We need the fixed post on which a drone's front arm turns by hand through 112°. It must also give the arm a firm rest at both ends of the swing and nowhere between. z = 0 is the arm's underside.

- Body: a plastic seat from z -0.2 to -5.2 with an 8.95 mm bore. Its lowest 1.2 mm widens to 12.6 mm with two flats 10.1 mm apart, parallel to the arm's middle position.
- Arm: a 9.14 mm bore from z 0 up.
- Cam: it turns with the arm, pressed down by 47 to 59 N. Two opposite teeth in line with the arm, 0.9 mm high, have flanks of about 50°. Allow 4° of overtravel to push the arm against its stops.
- Pin: a 4.3 mm hexagon foot standing at z -1, threaded M2.5 for a screw from below, whose head is 4.7 x 1.4 mm. Above the hexagon the pin is 5 mm round, and its own 12.6 mm head, at z 10.7 to 11.8, is the arm's upper bearing.

A hard landing tips the arm with 3.4 N m. 40,000 a year.

Teeth, a hexagon socket and a keyed flange on one small part would mean several machining set-ups. I have it metal injection moulded in stainless 420, which hardens enough for the rubbing cam.

The 9 mm shank presses into the body with 0.05 mm of interference and gives the arm a bearing with 0.14 mm of play. At the foot a flange, 12.5 mm across with flats 10 mm apart, takes the cam's reaction, so the press fit need not resist turning.

The top is a ring track rising from z 1.5 to 2.4. It has two pairs of notches, at 60° to either side of mid-swing. The arm stops at 56°, so the teeth are still on the ramp and push it home. Between the notches the track is flat.

The pin's hexagon stands in a socket with 0.08 mm of play. Under it, 1.4 mm of steel is clamped by the screw, whose head disappears in a 6.4 mm well.

The model, in build123d:

```python
"""Hinge post front."""

import math
from build123d import *

FOLD = {"front": 112, "rear": 57}                           # both fold rearward
POD_T = 5
POD_PLAY = 0.2
POST_D = 9
POST_TOP = 1.5
POST_FLANGE, POST_FLATS, POST_KEY, POST_WELL = 12.5, 10, 1.2, 6.4
TOOTH_H, TOOTH_ROOT, TOOTH_CREST = 0.9, 17, 5               # half angles
CAM_PHASE = 4
PIN_D = 5
PIN_FOOT = -1
PIN_HEX = 4.3
HINGE_SCREW, HINGE_SCREW_Z = (2.5, 6), -2.4
CUT = Mode.SUBTRACT


def tan(degrees):
    return math.tan(math.radians(degrees))


def polar(radius, degrees):
    return radius * math.cos(math.radians(degrees)), radius * math.sin(math.radians(degrees))


def outline(corners, grow=0.0):
    """A face from corners (u, v) or (u, v, radius), moved out all round by grow."""
    points = [Vector(c[0], c[1]) for c in corners]
    way = math.copysign(1, sum(a.cross(b).Z for a, b in zip(points, points[1:] + points[:1])))
    marks = []
    for k, (p, c) in enumerate(zip(points, corners)):
        a, b = (p - points[k - 1]).normalized(), (points[(k + 1) % len(points)] - p).normalized()
        p += Vector(a.Y + b.Y, -a.X - b.X) * (way * grow / (1 + a.dot(b)))
        radius = max(c[2] + grow * way * math.copysign(1, a.cross(b).Z), 0.15) if len(c) > 2 and c[2] else 0
        cut = radius * (b - a).length / (b + a).length
        marks.append((p - a * cut, p + (b - a).normalized() * (math.hypot(radius, cut) - radius), p + b * cut) if radius else (p, None, p))
    edges = []
    for (start, middle, finish), following in zip(marks, marks[1:] + marks[:1]):
        edges += [Edge.make_three_point_arc(start, middle, finish)] if middle is not None else []
        edges.append(Edge.make_line(finish, following[0]))
    return Face(Wire(edges))


def prism(corners, start, finish, draft=0.0, grow=0.0, plane=Plane.XY):
    """The outline carried along the plane's normal from start to finish, narrowing by draft on the way."""
    first = plane.offset(start) * outline(corners, grow)
    if not draft:
        return Solid.extrude(first, plane.z_dir * (finish - start))
    last = plane.offset(finish) * outline(corners, grow - abs(finish - start) * tan(draft))
    return Solid.make_loft([first.outer_wire(), last.outer_wire()], ruled=True)


def oblong(u0, u1, v0, v1, radius=0.0):
    return [(u0, v0, radius), (u1, v0, radius), (u1, v1, radius), (u0, v1, radius)]


def post(u, v, start, finish, d, draft=0.0, plane=Plane.XY):
    """A round post or hole along the plane's normal, d across at start and narrowing by draft toward finish."""
    seat = Plane(plane.from_local_coords((u, v, start)), z_dir=plane.z_dir * math.copysign(1, finish - start))
    length = abs(finish - start)
    return Solid.make_cone(d / 2, d / 2 - length * tan(draft), length, seat) if draft else Solid.make_cylinder(d / 2, length, seat)


def post_flange(grow, start, finish, draft=0.0):
    flats = prism(oblong(-9, 9, -POST_FLATS / 2, POST_FLATS / 2), start, finish, draft, grow)
    return post(0, 0, start, finish, POST_FLANGE + 2 * grow, draft) & flats


def cam_teeth(root, angles):
    """A pair of radial teeth at each angle, hanging from the height root."""
    def flanks(x):
        return Wire.make_polygon([(x, s * x * tan(angle), root - z) for s, angle, z in
                                  ((-1, TOOTH_ROOT, 0), (1, TOOTH_ROOT, 0), (1, TOOTH_CREST, TOOTH_H), (-1, TOOTH_CREST, TOOTH_H))])
    tooth = Solid.make_loft([flanks(2), flanks(5)], ruled=True)
    return [Rot(0, 0, angle + half) * tooth for angle in angles for half in (0, 180)]


def cam_track(start):
    return post(0, 0, start, start + TOOTH_H, POST_D - 0.1) - post(0, 0, start, start + TOOTH_H, PIN_D + 0.9)


def hexagon(across, start, finish):
    return prism([polar(across / math.sqrt(3), 60 * k) for k in range(6)], start, finish)


POST_FOOT = -POD_PLAY - POD_T
end = "front"

with BuildPart() as part:
    add([post_flange(0, POST_FOOT, POST_FOOT + POST_KEY), post(0, 0, POST_FOOT + POST_KEY, POST_TOP, POST_D)])
    add(cam_track(POST_TOP))
    add(cam_teeth(POST_TOP + TOOTH_H, [side * (FOLD[end] / 2 + CAM_PHASE) for side in (1, -1)]), mode=CUT)
    add([hexagon(PIN_HEX + 0.08, PIN_FOOT, POST_TOP), post(0, 0, -5, 5, HINGE_SCREW[0] + 0.2), post(0, 0, HINGE_SCREW_Z, POST_FOOT, POST_WELL, -1)], mode=CUT)

result = part.part
```
